A wire spool on a welding robot turns inside a two-part case that keeps out dust and spatter. This is the removable half, taken off at each spool change.

- Datum: spool axis, and the rim plane of the fixed half as z = 0, with z toward this part.
- Fixed half: 340 mm across at the rim, narrowing away from it with 3° of draft, and round but for one square corner pointing to 165°. Three M4 threads face outward 6 mm below the rim, at 115°, 222° and 285°.
- Spool: 300 mm across, up to z 57 mm. Its full winding is 280 mm across and runs from z -40 to 51 mm. The end screw of its spindle reaches z 78 mm.
- Wire leaves through an M12 coupling with a flared inlet, at z 15 mm, that points to 120°, its line 135 mm from the spool axis toward 210°.
- Load: its own weight and the pull of a wire hose.
- 1,000 a year.

A large, light shell at 1,000 a year points to vacuum forming. It needs one simple tool, where injection moulding needs a costly steel one. I use ABS with a finished wall of 2.5 mm, and 3° of draft on the walls so that it leaves the plug. Forming stretches the sheet to about twice its area, so it must start about 5 mm thick to leave 2.5 mm on average.

The open edge steps outward and laps 12 mm over the fixed half. This keeps dust out of the joint without a seal, and three M4 screws go in through the lap from the side. The lap narrows toward the rim while the fixed half widens, so the gap of 2 mm a side at the open edge shrinks to 0.77 mm at the rim. A lap 0.7 mm closer would leave only 0.07 mm there. Formed shells this wide vary by more than that, so many lids would jam. The round part is 96 mm deep, which leaves about 3 mm over the spindle's end screw. Beside the spool's outer flange there is still about 14 mm.

The square corner follows the fixed half and gives a flat wall for the wire coupling. From a full spool the wire leaves there nearly along a tangent to the winding. From either end of the winding it still bends about 16° at the hole, which the coupling's flared inlet takes. The corner is 85 mm deep, a little lower than the drum. The drum's end is closed. A hole in its centre would let in dust and spatter, and the case is there to keep both out; nothing needs to pass through there.

CAD program (CadQuery, mm):

```python
"""Reel lid. Here z = 0 is its open edge; the fixed half's rim plane, the brief's z = 0, lies at z = 12."""

import math
import cadquery as cq


def polar(radius, angle, centre=(0, 0)):
    return centre[0] + radius * math.cos(math.radians(angle)), centre[1] + radius * math.sin(math.radians(angle))


CASE_R = 170
CASE_WALL = 2.5
CASE_DRAFT = 3
LID_DEEP = 96
LID_LAP = 12
OUTLET_DEEP = 85
OUTLET_ANGLE = 165
OUTLET_HOLE, LID_GAP = 12.2, 1.4  # the gap is taken at mid-lap; draft leaves 0.77 of it at the fixed half's rim
LID_SCREW_ANGLES = (115, 222, 285)
LID_SCREW_HOLE = 4.5


def case_outline(radius):
    """The round of the reel case, with the square corner where the wire leaves."""
    ends = [polar(radius, OUTLET_ANGLE + way * 45) for way in (1, -1)]
    blend = radius - CASE_R + 14
    centre = polar((radius - blend) * math.sqrt(2), OUTLET_ANGLE)
    return (
        cq.Workplane("XY")
        .moveTo(*ends[0])
        .threePointArc(polar(radius, OUTLET_ANGLE + 180), ends[1])
        .lineTo(*polar(blend, OUTLET_ANGLE - 45, centre))
        .threePointArc(polar(blend, OUTLET_ANGLE, centre), polar(blend, OUTLET_ANGLE + 45, centre))
        .close()
    )


def lid_form(inset):
    """The lid, with the step that laps over the back half."""
    step = case_outline(CASE_R + CASE_WALL + LID_GAP - inset).extrude(LID_LAP + LID_GAP + CASE_WALL - inset, taper=CASE_DRAFT)
    if not inset:
        step = step.faces(">Z").edges().fillet(2)
    outlet = (
        case_outline(CASE_R + 1 - inset)
        .extrude(OUTLET_DEEP - inset, taper=CASE_DRAFT)
        .faces(">Z").edges().fillet(6 - inset)
    )
    drum_r = CASE_R + 0.6 - inset
    deep = LID_DEEP - inset
    drum = (
        cq.Workplane("XZ")
        .polyline([(0, 0), (drum_r, 0), (drum_r - deep * math.tan(math.radians(CASE_DRAFT)), deep), (0, deep)])
        .close()
        .revolve(360, (0, 0), (0, 1))
        .faces(">Z").edges().fillet(10 - inset)
    )
    return outlet.union(drum).union(step)


def lid_screw_places():
    """On the lid's step, square to its wall."""
    radius = CASE_R + CASE_WALL + LID_GAP - LID_LAP / 2 * math.tan(math.radians(CASE_DRAFT))
    return [
        cq.Location((0, 0, 0), (0, 0, 1), angle) * cq.Location((radius, 0, LID_LAP / 2), (0, 1, 0), 90 - CASE_DRAFT)
        for angle in LID_SCREW_ANGLES
    ]


OUTLET_HIGH, OUTLET_ALONG = 27, 135  # over the middle third of the winding, on its tangent
OUTLET = cq.Location((0, 0, 0), (0, 0, 1), OUTLET_ANGLE - 45) * cq.Location(
    (CASE_R + 1 - OUTLET_HIGH * math.tan(math.radians(CASE_DRAFT)), OUTLET_ALONG, OUTLET_HIGH), (0, 1, 0), 90 - CASE_DRAFT
)

part = lid_form(0).cut(lid_form(CASE_WALL))
for place in lid_screw_places():
    part = part.cut(cq.Workplane(cq.Plane(place)).cylinder(10, LID_SCREW_HOLE / 2))
part = part.cut(cq.Workplane(cq.Plane(OUTLET)).cylinder(10, OUTLET_HOLE / 2))

result = part
```
